- Magnet of a 24 V spring-applied brake: has to pull in an armature with about 1,200 N across 0.25 mm.
- Datum: pole face z = 0, axis; −z rearward.
- Armature: diameter 72 to 142 mm.
- Coil in its insulation: radius 44.15 to 57.85, 14.2 deep, set 0.8 below the pole face; leads leave at 90°, z −5, in a 4.8 mm sleeve.
- Six springs, 9 mm across, 14.25 long when the brake is shut, on a 129 circle from 0°.
- Three M5 screws on a 126 circle at 30°, 150° and 270°, reaching 10 mm in.
- End plate: seat at z −18, pilot 71.88; M4 screws on a 152 circle at 10°, 190°, −14° and 166°, reaching 7 mm in; 4 mm dowel at 270°. Behind the seat, 4 mm is free between diameters 75 and 140.
- Frame bore 163 around it.
- 6,000 a year.

The pull sets the iron. With pole faces of about 2,000 and 4,800 mm², 1,200 N takes some 2.1 mWb. The inner pole, 8 mm thick, carries that at 1.0 T. Behind the 15 mm coil groove only 3 mm would be left above the seat, so I let the back stand 3 mm out into the free space: 6 mm of iron, at 1.25 T.

S235 is soft magnetically and forges well. A forged ring saves boring out a solid bar; it is turned all over, since its pole face, seat and bore all locate something, and zinc-plated.

The spring pockets, 9.5 mm wide and 14 deep, sit midway in the outer pole with 1.75 mm of wall on either side. They are 0.25 mm shorter than the shut springs, which is the air gap. A rim 161 mm across and 7 mm thick puts the M4 threads and the dowel outside the armature, so they cost no pole area. The 72 mm bore slides onto the end plate's pilot.

The model, in build123d:

```python
"""Brake body."""

import math
from build123d import *

LEAD_IN = 0.5
ROOT = 0.5  # radius at turned shoulders
DOWEL_D = 4
BRAKE_SCREW_PCD, BRAKE_SCREW_ANGLES = 152, (10, -14)
BRAKE_DOWEL_ANGLE = 270
REAR_BOSS_D = 72
BRAKE_D, BRAKE_T, BRAKE_RIM_D, BRAKE_RIM_T = 142, 18, 161, 7
BACK_D, BACK_BORE, BACK_H = 132, 76, 3  # the iron behind the coil stands out into the rear plate's dish
COIL_GROOVE_IN = 44
COIL_GROOVE_OUT = 58
COIL_GROOVE_DEEP = 15
BRAKE_LEAD_D = 5
BRAKE_LEAD_DEEP = 5
BRAKE_PCD, SPRING_PCD, SPRINGS, SPACERS, SPACER_START = 126, 129, 6, 3, 30
SPRING_POCKET_D, SPRING_POCKET_DEEP = 9.5, 14
SPACER_THREAD_DEEP = 12


def polar(radius, angle):
    return radius * math.cos(math.radians(angle)), radius * math.sin(math.radians(angle))


def around(radius, count, start=0):
    return [polar(radius, start + k * 360 / count) for k in range(count)]


BRAKE_SCREWS = [spot for angle in BRAKE_SCREW_ANGLES for spot in around(BRAKE_SCREW_PCD / 2, 2, angle)]
BRAKE_DOWEL_AT = polar(BRAKE_SCREW_PCD / 2, BRAKE_DOWEL_ANGLE)
SPRING_POCKETS = around(SPRING_PCD / 2, SPRINGS)
SPACER_SEATS = around(BRAKE_PCD / 2, SPACERS, SPACER_START)


def outline(points, plane=Plane.XY):
    """A face through points (x, y), or (x, y, corner radius)."""
    with BuildSketch(plane) as face:
        with BuildLine():
            Polyline(*[p[:2] for p in points], close=True)
        make_face()
        for radius in sorted({p[2] for p in points if len(p) == 3}):
            spots = [p[:2] for p in points if p[2:] == (radius,)]
            fillet([v for v in face.vertices() if any(math.dist((v.X, v.Y), spot) < 1e-4 for spot in spots)], radius)
    return face.sketch


def half_section(points):
    """A face through points (radius, z), to be revolved about z."""
    return outline(points, Plane.XZ)


def drilled(d, start, end, drill=None, drill_end=None):
    """A blind hole from z = start to end; a tapped one goes on at its tap drill's size."""
    drill, drill_end = drill or d, end if drill_end is None else drill_end
    tip = drill_end + math.copysign(0.18 * drill, end - start)
    step = [(drill / 2, end), (drill / 2, drill_end)] if drill < d else []
    return Solid.revolve(half_section([(0, start), (d / 2, start), (d / 2, end), *step, (0, tip)]).face(), 360, Axis.Z)


def tapped(d, start, deep, way):
    """A blind metric thread, drilled three pitches deeper."""
    pitch = {3: 0.5, 4: 0.7, 5: 0.8, 6: 1}[d]
    return drilled(d, start, start + way * deep, d - pitch, start + way * (deep + 3 * pitch))


BRAKE_OUTSIDE = [(REAR_BOSS_D / 2 - 4, 0), (BRAKE_D / 2 - LEAD_IN, 0), (BRAKE_D / 2, -LEAD_IN), (BRAKE_D / 2, BRAKE_RIM_T - BRAKE_T, 1.5), (BRAKE_RIM_D / 2 - LEAD_IN, BRAKE_RIM_T - BRAKE_T),
                 (BRAKE_RIM_D / 2, BRAKE_RIM_T - BRAKE_T - LEAD_IN), (BRAKE_RIM_D / 2, -BRAKE_T)]
BACK_FACE = -BRAKE_T - BACK_H
BRAKE_BACK = [(BACK_D / 2, -BRAKE_T, ROOT), (BACK_D / 2, BACK_FACE + LEAD_IN), (BACK_D / 2 - LEAD_IN, BACK_FACE)]
BRAKE_BORE = [(BACK_BORE / 2 + LEAD_IN, BACK_FACE), (BACK_BORE / 2, BACK_FACE + LEAD_IN), (BACK_BORE / 2, -BRAKE_T, ROOT),
              (REAR_BOSS_D / 2 + 0.7, -BRAKE_T), (REAR_BOSS_D / 2, 0.7 - BRAKE_T), (REAR_BOSS_D / 2, 0)]


def brake_lead_way(start):
    return Solid.make_cylinder(BRAKE_LEAD_D / 2, BRAKE_D / 2, Plane((0, start, -BRAKE_LEAD_DEEP), z_dir=(0, 1, 0)))


with BuildPart() as body:
    revolve(half_section([*BRAKE_OUTSIDE[1:], *BRAKE_BACK, *BRAKE_BORE]), Axis.Z)
    with BuildSketch():
        Circle(COIL_GROOVE_OUT)
        Circle(COIL_GROOVE_IN, mode=Mode.SUBTRACT)
    extrude(amount=-COIL_GROOVE_DEEP, mode=Mode.SUBTRACT)
    with Locations(*SPRING_POCKETS):
        Hole(SPRING_POCKET_D / 2, SPRING_POCKET_DEEP)
    with Locations(*SPACER_SEATS):
        add(tapped(5, 0, SPACER_THREAD_DEEP, -1), mode=Mode.SUBTRACT)
    with Locations(*BRAKE_SCREWS):
        Hole(4 / 2)
    with Locations(BRAKE_DOWEL_AT):
        Hole(DOWEL_D / 2)
    add(brake_lead_way(COIL_GROOVE_OUT - 2), mode=Mode.SUBTRACT)

result = body.part
```
